Please design one half of the floating guard ring round a twin grinding head. Two identical halves meet at the middle, front and rear, and stay joined for good.

Heights are from the floor, y is sideways from the middle. The head's cover has half-round ends of radius 419 at z 148 about y 366, joined by straights; its wall is straight from z 130 to 298 and leans inward by 1.2 degrees as it rises. The discs sweep a radius of 409 about the same centres. Each half rides on two guides, front and rear, at y 300, z 148: 12 mm bushes with 20 mm flanges, the flange 14 mm off the cover. The ring must drop 10 mm and rise 20 mm.

Inside it go a 4 mm rubber lip, which needs 40 mm of bond and 24 mm free above the floor, and at the top a pile strip, 10 mm high and 9 mm deep, that fills the gap to the cover, 8 mm at the guides. Wet grit all day; 120 halves a year.

The ring must be stiff enough to guard the discs, yet light enough to ride on a rubber lip. Sheet DC01 of 2 mm rolls easily and gives about 5 kg a half. The strip is laser-cut flat with its slots, rolled to the half round with a straight at each end, and powder-coated after the halves are welded.

The inside radius is 427 mm. That gives the 8 mm gap at the guides and leaves 14 mm between the lip and the discs. As the cover leans inward, the pile strip meets a gap of 8.2 to 9 mm over the travel, which its 9 mm pile just fills while the ring stands central. It does not stay there: its outside is 10 mm off the cover and the flanges are 14 mm off, so the floor's drag on the lip can shift it by 4 mm. The gap at the trailing end then opens to 12.2 to 13 mm, and the pile leaves up to 4 mm of it open to the grit. The pile strip must therefore be 14 mm deep instead of 9; the ring itself stays as it is.

The lower edge is at z 24, to leave the lip free. The upper edge is at 178: the pile strip then sits above the slots and stays on the cover's straight wall over the whole travel.

Each slot is 42 mm high, the 12 mm bush plus 30 mm of travel, and lies 5 mm below the guide's centre because the ring rises further than it drops. It is 12.6 mm wide, so the 20 mm flange holds the ring on.

The part in FreeCAD (millimetres):

```python
"""Skirt ring. One half of the steel ring that guards the discs. It stands on its lip and floats on four guides: down into hollows, up over bumps and as the tools wear."""

import math
import FreeCAD as App
import Part
from FreeCAD import Vector

HEAD_Y = 366
COVER_R = 419
COVER_DRAFT = 1.2
RING_GAP = 8
RING_R, RING_T, RING_Z, RING_TOP, RING_FLOAT = COVER_R + RING_GAP, 2, 24, 178, (-10, 20)
SKIRT_BOLT_Z = 148
SKIRT_BOLTS_Y = (-300, 300)
GUIDE_D = 12


def half_band(r, t, z0, z1, gap):
    """Feature: the +y half of a band round the head, of inside radius r."""
    ro, y0 = r + t, gap / 2
    plan = Part.Wire([
        Part.makeLine(Vector(ro, y0, z0), Vector(ro, HEAD_Y, z0)),
        Part.Arc(Vector(ro, HEAD_Y, z0), Vector(0, HEAD_Y + ro, z0), Vector(-ro, HEAD_Y, z0)).toShape(),
        Part.makeLine(Vector(-ro, HEAD_Y, z0), Vector(-ro, y0, z0)),
        Part.makeLine(Vector(-ro, y0, z0), Vector(-r, y0, z0)),
        Part.makeLine(Vector(-r, y0, z0), Vector(-r, HEAD_Y, z0)),
        Part.Arc(Vector(-r, HEAD_Y, z0), Vector(0, HEAD_Y + r, z0), Vector(r, HEAD_Y, z0)).toShape(),
        Part.makeLine(Vector(r, HEAD_Y, z0), Vector(r, y0, z0)),
        Part.makeLine(Vector(r, y0, z0), Vector(ro, y0, z0)),
    ])
    return Part.Face(plan).extrude(Vector(0, 0, z1 - z0))


def slot_x(y, z, length, width):
    """Feature: an upright slot through both sides, centred on y, z."""
    r = width / 2
    low, high = z - length / 2 + r, z + length / 2 - r
    x = -500
    profile = Part.Wire([
        Part.makeLine(Vector(x, y + r, low), Vector(x, y + r, high)),
        Part.Arc(Vector(x, y + r, high), Vector(x, y, high + r), Vector(x, y - r, high)).toShape(),
        Part.makeLine(Vector(x, y - r, high), Vector(x, y - r, low)),
        Part.Arc(Vector(x, y - r, low), Vector(x, y, low - r), Vector(x, y + r, low)).toShape(),
    ])
    return Part.Face(profile).extrude(Vector(1000, 0, 0))


guide_z = SKIRT_BOLT_Z + (RING_R + RING_T / 2 - COVER_R) * math.tan(math.radians(COVER_DRAFT))
ring = half_band(RING_R, RING_T, RING_Z, RING_TOP, 0.1)
ring = ring.cut(slot_x(SKIRT_BOLTS_Y[1], guide_z - sum(RING_FLOAT) / 2,
                       RING_FLOAT[1] - RING_FLOAT[0] + GUIDE_D, GUIDE_D + 0.6))

result = ring
Part.show(result)
```
